An optical encoder's glass disc and a turn-counting magnet need a carrier on the end of a motor shaft. z = 0 is the shaft's end face; z runs away from the motor.

- Shaft end: 8.99 js5, 9 long, tapped M3 in its centre. Below z -7 the room belongs to others.
- Shim on the shaft's end: 8 across, 0.5 thick as a rule, picked to set the disc's height.
- Glass disc: bore 13.1, outside 37, 1 thick, front face at z 0. It is centred under a microscope and then glued.
- Ring magnet: bore 13.1, outside 20, 1.5 thick, directly behind the disc, magnetised across.
- A circuit board with an 8 mm hole starts at z 3.65.
- Up to 6,000 rpm. It must come off by hand for service.
- 12,000 a year.

Run-out decides the process. A small round piece with concentric seats is turned from bar, and aluminium 6061 does not short the magnet's field as steel would.

The bore is 9 H7 on a shaft of 8.99 mm, so the hub slides on with 0.007 to 0.028 mm of play and comes off by hand. Its floor lies at z 0.5, on the shim. An M3 screw through a 3.4 mm hole draws it down, and the floor is 2 mm thick under the head.

The outside is 13 mm, which leaves the disc 0.05 mm a side to be shifted while it is centred. A flange 22 mm across and 1.5 mm thick supports the glass from the front and gives the glue its area. The hub ends at z 2.5, flush with the magnet, so only the screw's head enters the board's hole. At the other end it stops at z -5.5.

CAD program (OpenSCAD, mm):

```openscad
// Disc hub. It slides on the shaft, and the centre screw draws its floor on to the shim; it comes off by hand.

$fn = 96;

CLEAR_3 = 3.4;
CODE_DISC = [13.1, 37, 1];
TURN_MAGNET = [13.1, 20, 1.5];
HUB_SHIM = [4, 8, 0.5];
DISC_SEAT = 9;
DISC_HUB_D = 13;
DISC_HUB_FLANGE = 22;
DISC_HUB_FRONT = -5.5;
DISC_HUB_BACK = CODE_DISC[2] + TURN_MAGNET[2];

DISC_HUB_FLOOR = HUB_SHIM[2];
DISC_HUB_OUTSIDE = [
    [DISC_HUB_D / 2 - 0.3, DISC_HUB_BACK],
    [DISC_HUB_D / 2, DISC_HUB_BACK - 0.3],
    [DISC_HUB_D / 2, 0],
    [DISC_HUB_FLANGE / 2, 0],
    [DISC_HUB_FLANGE / 2, -1.5],
    [DISC_HUB_D / 2, -1.5],
    [DISC_HUB_D / 2, DISC_HUB_FRONT + 0.3],
    [DISC_HUB_D / 2 - 0.3, DISC_HUB_FRONT]
];
DISC_HUB_BORE = [
    [DISC_SEAT / 2 + 0.3, DISC_HUB_FRONT],
    [DISC_SEAT / 2, DISC_HUB_FRONT + 0.3],
    [DISC_SEAT / 2, DISC_HUB_FLOOR],
    [CLEAR_3 / 2, DISC_HUB_FLOOR],
    [CLEAR_3 / 2, DISC_HUB_BACK]
];

module hub() {
    rotate_extrude()
        polygon(concat(DISC_HUB_OUTSIDE, DISC_HUB_BORE));
}

hub();
```
